The outer body of a robotic mower, which also feels collisions: it floats and may move 4 aft, 2 sideways or forward and 1.5 down. Datum: ground under the rear axle; y aft, z up, mm.

- Rubber posts with M5 ends carry it: (±48, -248) at z 136, and (±88, 44) at z 156.5.
- Chassis inside: underside at z 75.5, with the caster and the blade guard below it, the guard down to z 11.5 at the lowest cut; 176 wide up to z 137, with wells to x ±100 round the rear posts up to z 158, wells 22 wide and 24 long inside round the front posts up to z 139.5, and a turret of 83 diameter at y -103 up to z 177. The battery slides out aft at z 139 to 195.
- Wheel drives pass outward at y 0, z 101.5, with flanges 54 square. Tyres of radius 101.5 start at x ±127.
- It carries a front hood, a top cover, a nose panel, two fenders and two sensor pods, as well as magnets above the chassis sensors at (0, -213) and (±65, 24), and one at (63.5, 51) that holds the battery lid shut.
- The mower, 65 N, is lifted by a handle in the top cover.
- Sun, rain, kicks; 40,000 a year.

Sun rules out most cheap plastics for a visible skin, so I take ASA, 3 mm thick. The skirt is about 260 mm wide and ends 43 mm above the ground, low enough to meet kerbs and feet before the chassis does. A kerb lower than 43 mm passes under it and meets the caster or the blade guard instead.

In front of y -143 the top steps down to z 144 as a seat for the hood. Behind that, a roof at z 178 carries the cover with six screws, and so takes the lifting load. Large openings in both levels let turret, leads and battery through, and the tail is open for the pack.

The front posts meet 18 mm spigots under the shelf, which also act as stops in the chassis wells. The rear posts screw into inserts in long bosses under the roof.

Each side has a notch, open below, so the body can be lowered over the drives. Its top at z 132 clears the flange by 3.4 mm, more than the 1.5 mm of drop. Side slides in the mould form the notches and the fenders' screw holes, and a third forms the nose window.

CAD program (CadQuery, mm):

```python
"""Body shell."""

import math
import cadquery as cq
from cadquery import Vector


def slope(degrees):
    return math.tan(math.radians(degrees))


def pairs(*spots):
    """Each place and its mirror image in x."""
    return [(side * x, *rest) for x, *rest in spots for side in (1, -1)]


def whole(half):
    """A symmetric outline from its half at +x."""
    return [*half, *((-x, *rest) for x, *rest in reversed(half) if x)]


def rect(x0, x1, y0, y1, r=0):
    return [(x0, y0, r), (x1, y0, r), (x1, y1, r), (x0, y1, r)]


WALL = 2.5  # of most mouldings
SKIN = 3  # of the body shell and the hood
COVE, ROOT = WALL / 2, 0.8  # radii inside the corners between walls, and at the roots of ribs and bosses
SHUT_OFF = 3.5  # degrees; an edge on which a mould's halves shut leans so much
SPINDLE_Y = -103  # centre of the turret, toward which the shoulder's length shrinks
HEM_Z, SHOULDER_Z, BACK_Z, SEAM_Y = 43, 144, 178, -143
SKIRT = [
    # x, y, lip, inset and z above the lip, below the band, above the band, inset at the shoulder
    (0, -330, 59, 5, 63, 6, 92, 7, 103, 11),
    (24, -329, 59, 5, 63, 6, 92, 7, 103, 11),
    (43, -324, 59, 5, 63, 6, 92, 7, 103, 12),
    (55, -319, 59, 5, 63, 6, 92, 7, 102, 13),
    (65, -314, 59, 5, 63, 5.5, 93, 13, 102, 16),
    (82, -301, 58, 5, 62, 5.5, 93, 12, 102, 15),
    (102, -276, 58, 4, 62, 5, 94, 10, 101, 13),
    (118, -242, 59, 2, 63, 6, 95, 10, 100, 13),
    (127, -204, 58, 2, 64, 8, 97, 11, 101, 14),
    (131, -165, 55, 5, 64, 12, 100, 14, 103, 19),
    (131, -130, 53, 9, 63, 15, 104, 16, 107, 21),
    (130, -98, 52, 13, 63, 17, 110, 18, 113, 21),
    (123, -62, 52, 8, 63, 11, 112, 12, 115, 14),
    (120, -20, 52, 5, 63, 8, 112, 9, 115, 11),
    (120, 25, 52, 5, 63, 8, 108, 9, 112, 11),
    (119, 66, 55, 4, 63, 6, 100, 8, 105, 10),
    (104, 97, 59, 3, 63, 4, 96, 6, 101, 8),
    (58, 103, 59, 2, 63, 2.4, 96, 3, 101, 3.5),
    (0, 104, 59, 2, 63, 2.4, 96, 3, 101, 3.5),
]
ROLL = [(0.99, 0.995, 156), (0.93, 0.98, 168), (0.82, 0.94, 176), (0.71, 0.9, BACK_Z)]  # the shoulder rolls in: share of width and length, height
NOSE = [(43, 92, 10), (48, 122, 70), (40, 152, 90), (26, 176, 9)]  # half of the nose recess, in x and z
NOSE_BACK_Y = -296
ARCH = [(-92.4, 40), (54, 40), (50, 70, 10), (32, 132, 8), (-32, 132, 8), (-48, 66, 6), (-99.5, 66), (-101.3, 57)]  # notch for the drive, in y and z
FRONT_HATCH = [(72, -204, 10), (72, -152, 6), (56, -152, 3), (56, -58.5, 10)]
REAR_HATCH = [(57.5, -42, 10), (57.5, 62, 3), (73.5, 62), (73.5, 120)]
TAIL_Z = 138.2
JAMB, JAMB_Z = rect(71, 90, 90.5, 110), 165  # inside each side of the tail's opening, a leaning land on which the mould shuts
HOOD_SCREWS, TOWER_Z = [(34, -276, 179.5), (82, -170, 182)], 160  # x, y and the end of the pilot hole in the hood; then the top of the shell's towers
COVER_SCREWS = pairs((64, -118), (64, -56), (64, 0))
FENDER_SCREWS = [(107.2, -72, 128), (111.1, -74, 86), (105.9, 48, 138)]  # x is the seat inside the shell
NOSE_SCREWS, SHELF_Z = pairs((14, -269)), 152
BUMP_AT, BUMP_Z = (0, -213), 140.5  # a magnet over a three-axis sensor
TAIL_MAGNETS, TAIL_MAGNET_Z = pairs((65, 24)), 139.5  # they rise from their sensors when the mower is lifted by its tail or a fender
POD_AT, POD_TURN, POD_Z, POD_SCREW = (56, -277), 35, (52, SHOULDER_Z - SKIN), 14  # a strip sensor hangs low on each side of the nose
PODS = [cq.Location((s * POD_AT[0], POD_AT[1], 0), (0, 0, 1), s * POD_TURN) for s in (1, -1)]
POD_SCREWS = [(place * cq.Location((x, 0, 0))).toTuple()[0][:2] for place in PODS for x in (POD_SCREW, -POD_SCREW)]
LID_MAGNET_AT = (63.5, 51)
SILL_X, SILL_Y, SILL_Z = 10, (-315, -312), (88.5, 96)  # backs the nose panel's lower edge
RIM_Z = 134
DECK_Z = RIM_Z + WALL
POST_H = 20
FRONT_POSTS, REAR_POSTS = pairs((48, -248)), pairs((88, 44))
SPIGOT_D, SPIGOT_Z = 18, 136  # the shell stands on each front post by a spigot, which the well round it stops
SMALL = (2.3, 6.2, 3.4)
LARGE = (2.8, 7.4, 4)
PIN_DRAFT = 0.65
PILOT, BOSS, CLEAR = range(3)

LEVEL = cq.Plane.named("XY")
SIDE = cq.Plane.named("YZ")  # sketches in y and z, extruded along x
FRONT = cq.Plane.named("XZ")  # sketches in x and z, extruded along -y


def sketch(corners, grow=0, z=0, on=LEVEL):
    """An outline at height z from corners (x, y) or (x, y, radius), with its edges moved outward by grow."""
    points = [Vector(c[0], c[1], z) for c in corners]
    hand = math.copysign(1, sum(a.cross(b).z for a, b in zip(points, points[1:] + points[:1])))
    bends = []
    for k, corner in enumerate(corners):
        into = (points[k] - points[k - 1]).normalized()
        out = (points[(k + 1) % len(points)] - points[k]).normalized()
        turn = math.atan2(into.cross(out).z, into.dot(out))
        tip = points[k] + (into + out).cross(Vector(0, 0, hand)) * (grow / (1 + into.dot(out)))
        r = max(corner[2] + grow * math.copysign(1, turn * hand), 0.2) if len(corner) > 2 and corner[2] else 0
        run = r * abs(math.tan(turn / 2))
        middle = tip + (out - into).normalized() * (r / math.cos(turn / 2) - r) if r else None
        bends.append((tip - into * run, middle, tip + out * run))
    edges = []
    for (start, middle, end), (following, *_) in zip(bends, bends[1:] + bends[:1]):
        if middle is not None:
            edges.append(cq.Edge.makeThreePointArc(*(on.toWorldCoords(v) for v in (start, middle, end))))
        if (following - end).Length > 1e-6:
            edges.append(cq.Edge.makeLine(on.toWorldCoords(end), on.toWorldCoords(following)))
    return cq.Wire.assembleEdges(edges)


def pad(corners, z0, z1, draft=1.0, grow=0, on=LEVEL):
    """An extrusion that narrows by its draft from z0 to z1."""
    base = sketch(corners, grow, z0, on)
    if not draft:
        return cq.Solid.extrudeLinear(base, [], on.zDir * (z1 - z0))
    return cq.Solid.makeLoft([base, sketch(corners, grow - abs(z1 - z0) * slope(draft), z1, on)], True)


def peg(d, z0, z1, draft=1.0):
    """A round boss or hole on the z axis that narrows by its draft from z0 to z1."""
    if not draft:
        return cq.Solid.makeCylinder(d / 2, abs(z1 - z0), Vector(0, 0, min(z0, z1)))
    (low, r_low), (_, r_high) = sorted([(z0, d / 2), (z1, d / 2 - abs(z1 - z0) * slope(draft))])
    return cq.Solid.makeCone(r_low, r_high, abs(z1 - z0), Vector(0, 0, low))


def block(x0, x1, y0, y1, z0, z1):
    return cq.Solid.makeBox(x1 - x0, y1 - y0, z1 - z0, Vector(x0, y0, z0))


def dished(solid, r, end="<Z"):
    """The solid with the edges of its lowest face rounded; end=">Z" takes the highest."""
    return cq.Workplane(obj=solid).faces(end).edges().fillet(r).val()


def footed(solid, z, r, up=1):
    """The peg with a fillet round its foot, on a thin sole that lies within the wall at this height; with up=-1 it hangs from that wall."""
    side = solid.BoundingBox().xlen + 2 * (r + 0.3)
    sole = cq.Workplane(origin=(0, 0, z)).rect(side, side).extrude(-0.3 * up)
    return sole.union(cq.Workplane(obj=solid)).edges("%CIRCLE").edges("<Z" if up > 0 else ">Z").fillet(r).val()


def placed(spots, solid):
    """A copy of the solid at each place."""
    return cq.Workplane().pushPoints(spots).eachpoint(lambda loc: solid.moved(loc))


def both_sides(*solids):
    return cq.Workplane().newObject([*solids, *(s.mirror("YZ") for s in solids)])


def smoothed(points, steps, closed=False):
    """Points on the cubic B-spline of these control points; an open one runs from the first to the last."""
    p = [points[-1], *points, *points[:2]] if closed else [points[0] * 2 - points[1], *points, points[-1] * 2 - points[-2]]
    out = []
    for a, b, c, d in zip(p, p[1:], p[2:], p[3:]):
        for t in (k / steps for k in range(steps)):
            out.append((a * (1 - t) ** 3 + b * (3 * t**3 - 6 * t * t + 4) + c * (3 * t + 3 * t * t - 3 * t**3 + 1) + d * t**3) * (1 / 6))
    return out if closed else [*out, points[-1]]


def ring(half):
    """The closed line through a half row that runs from nose to tail; it starts at the tail."""
    return smoothed([*(Vector(-p.x, p.y, p.z) for p in half[:0:-1]), *half[:-1]], 2, closed=True)


def sides(rails, ruled=False):
    """The faces of a loft without its flat ends."""
    return [f for f in cq.Solid.makeLoft(rails, ruled).Faces() if f.geomType() != "PLANE"]


def skin(rows, inset, creases=0):
    """A solid through closed rows from the bottom up, with its faces moved in by inset. The first rows are creases, the others blend."""
    rails = []
    for i, row in enumerate(rows):
        points = []
        for k, p in enumerate(row):
            along = row[(k + 1) % len(row)] - row[k - 1]
            above = along.cross(rows[i + 1][k] - p).normalized() if i + 1 < len(rows) else Vector(0, 0, 1)
            below = along.cross(p - rows[i - 1][k]).normalized() if i else Vector(above.x, above.y, -above.z)
            points.append(p - (above + below) * (inset / (1 + above.dot(below))))
        way = Vector((points[1] - points[-1]).x / 2, 0, 0)
        spline = cq.Edge.makeSpline([*points, points[0]], tangents=[way, way], parameters=list(range(len(row) + 1)), scale=False)
        rails.append(cq.Wire.assembleEdges([spline]))
    faces = [*sides(rails[creases:]), cq.Face.makeFromWires(rails[0]), cq.Face.makeFromWires(rails[-1])]
    for a, b in zip(rails[:creases], rails[1:]):
        faces += sides([a, b], ruled=True)
    solid = cq.Solid.makeSolid(cq.Shell.makeShell(faces))
    # A solid that is inside out is all the space round the body
    return solid if solid.Volume() > 0 else block(-200, 200, -400, 200, 0, 250).cut(solid)


def hollowed(outer, room):
    """The wall between two skins that stand on one plane."""
    rim, mouth = (s.faces("<Z").val().outerWire() for s in (outer, room))
    faces = [*outer.faces("not <Z").vals(), *room.faces("not <Z").vals(), cq.Face.makeFromWires(rim, [mouth])]
    return cq.Solid.makeSolid(cq.Shell.makeShell(faces))


def skirt_lines():
    """The half rows of the skirt: hem, lip, foot of the wall, both edges of the band, shoulder."""
    plan = [Vector(-SKIRT[1][0], SKIRT[1][1]), *(Vector(x, y) for x, y, *_ in SKIRT), Vector(-SKIRT[-2][0], SKIRT[-2][1])]
    columns = []
    for before, here, after, (_, _, lip, *steps, shoulder) in zip(plan, plan[1:], plan[2:], SKIRT):
        inward = Vector(0, 0, 1).cross(after - before).normalized()
        levels = [(0, HEM_Z), (0.6, lip), *zip(steps[::2], steps[1::2]), (shoulder, SHOULDER_Z)]
        columns.append([here + inward * inset + Vector(0, 0, z) for inset, z in levels])
    return [list(line) for line in zip(*columns)]


def body_skin(inset=0.0):
    """The body, with its front cut down to the shoulder where the hood sits."""
    *skirt, shoulder = skirt_lines()
    columns = [smoothed([p, *(Vector(p.x * wide, SPINDLE_Y + (p.y - SPINDLE_Y) * long, z) for wide, long, z in ROLL)], 4) for p in shoulder]
    solid = skin([ring(line) for line in (*skirt, *zip(*columns))], inset, creases=len(skirt))
    step = [(-340, SHOULDER_Z - inset), (SEAM_Y + inset, SHOULDER_Z - inset), (SEAM_Y + inset + 2, 190), (-340, 190)]
    return cq.Workplane(obj=solid).cut(cq.Workplane("YZ").polyline(step).close().extrude(140, both=True))


def nose_window(grow=0):
    return cq.Workplane(obj=pad(whole(NOSE), 345, -NOSE_BACK_Y, 1, grow + 0.8, FRONT))


def behind_sill():
    return block(-SILL_X - 1, SILL_X + 1, SILL_Y[0], -290, 80, SILL_Z[1])


def arches():
    """The drives' notches and the fenders' screw holes, which two side slides form."""
    holes = [cq.Workplane("YZ", origin=(x - 3, y, z)).circle(LARGE[CLEAR] / 2).extrude(123 - x).val() for x, y, z in FENDER_SCREWS]
    return [both_sides(pad(ARCH, 96, 140, 0, on=SIDE)), both_sides(*holes)]


towers, shelf, roof, cove = pairs(*(s[:2] for s in HOOD_SCREWS)), SHOULDER_Z - SKIN, BACK_Z - SKIN, SKIN / 2


def round_rear_post(edge):
    """Whether the edge is where a rear post's boss meets the roof."""
    c = edge.Center()
    return edge.geomType() != "LINE" and c.z > DECK_Z + POST_H + 1 and math.dist((abs(c.x), c.y), REAR_POSTS[0]) < 8


room = body_skin(SKIN)
# All edges of the shelf and of the step behind it, but not the one they share
room = (
    room.faces("%PLANE")
    .filter(lambda f: HEM_Z + 1 < f.Center().z < roof - 1)
    .edges()
    .filter(lambda e: e.geomType() != "LINE" or e.Center().z > shelf + 1)
    .fillet(cove)
)
room = (
    room.cut(both_sides(pad(JAMB, JAMB_Z, 110, SHUT_OFF)))
    .cut(placed(REAR_POSTS, peg(11.5, DECK_Z + POST_H, 180, -1)))
    .edges()
    .filter(round_rear_post)
    .fillet(COVE)
)
room = (
    room.cut(placed([LID_MAGNET_AT], footed(peg(10, BACK_Z - 4.5, roof, -1), roof, ROOT, -1)))
    .cut(placed([BUMP_AT], footed(peg(13.5, BUMP_Z - 1.5, shelf, -1), shelf, ROOT, -1)))
    .cut(placed(FRONT_POSTS, footed(peg(SPIGOT_D - 0.1, SPIGOT_Z, shelf, -1), shelf, COVE, -1)))
    .cut(placed(TAIL_MAGNETS, footed(peg(13.5, TAIL_MAGNET_Z, roof, -0.6), roof, COVE, -1)))
)
# The sill, with a fillet where its underside meets the front wall
room = (
    room.cut(pad(rect(-SILL_X, SILL_X, -330, SILL_Y[1]), SILL_Z[1], SILL_Z[0]))
    .edges(cq.selectors.BoxSelector((-1, -330, SILL_Z[0] - 0.1), (1, SILL_Y[0], SILL_Z[0] + 0.1)))
    .fillet(COVE)
)
room = room.cut(both_sides(*(block(x, 125, y - 6, y + 6, z - 5, 170) for x, y, z in FENDER_SCREWS)))

outer = (
    body_skin()
    .union(placed(towers, footed(peg(15, SHOULDER_Z, TOWER_Z, 2), SHOULDER_Z, COVE)))
    .union(placed(NOSE_SCREWS, footed(peg(SMALL[BOSS] + 0.3, SHOULDER_Z, SHELF_Z), SHOULDER_Z, ROOT)))
)
# A fillet at the foot of the step, between the hood's walls
foot = [(SEAM_Y - 2, SHOULDER_Z), (SEAM_Y, SHOULDER_Z, cove), (SEAM_Y + 0.1, SHOULDER_Z + 2.3), (SEAM_Y + 1, SHOULDER_Z - 1)]
outer = outer.union(cq.Workplane(obj=pad(foot, -102, 102, 0, on=SIDE)))

p = cq.Workplane(obj=hollowed(outer, room))
for opening in (*arches(), pad(whole(FRONT_HATCH), 138, 185, 0), pad(whole(REAR_HATCH), TAIL_Z, 185, 0), nose_window().cut(behind_sill())):
    p = p.cut(opening)
p = (
    p.cut(placed(towers, dished(peg(10.2, SHOULDER_Z - 5, TOWER_Z - WALL, 2), 1, ">Z")))
    .cut(placed(towers, peg(LARGE[CLEAR], TOWER_Z - WALL, TOWER_Z, 0)))
    .cut(placed(COVER_SCREWS, peg(LARGE[CLEAR], BACK_Z - 4, BACK_Z + 4, 0)))
    .cut(placed(FRONT_POSTS, dished(peg(13.5, SPIGOT_Z + SKIN, SHOULDER_Z + 1, -1), COVE)))
    .cut(placed(FRONT_POSTS, peg(5.5, SPIGOT_Z, SHOULDER_Z, 0)))
    .cut(placed(REAR_POSTS, dished(peg(6, DECK_Z + POST_H, 172, 0), 1, ">Z")))
    .cut(placed(TAIL_MAGNETS, peg(10.15, TAIL_MAGNET_Z, TAIL_MAGNET_Z + 4, 0)))
    .cut(placed(TAIL_MAGNETS, dished(peg(9, TAIL_MAGNET_Z, roof, 0.6), COVE, ">Z")))
    .cut(placed(POD_SCREWS, peg(SMALL[CLEAR], POD_Z[1], SHOULDER_Z, 0)))
    .cut(placed(pairs(POD_AT), peg(8, POD_Z[1], SHOULDER_Z, 0)))
    .cut(placed(NOSE_SCREWS, peg(SMALL[PILOT], SHELF_Z, SHOULDER_Z - 1, PIN_DRAFT)))
    .cut(placed([BUMP_AT], peg(10.15, SHOULDER_Z + 1, BUMP_Z, 0)))
    .cut(placed([LID_MAGNET_AT], peg(6.1, BACK_Z + 4, BACK_Z - 3, 0)))
)

result = p
```
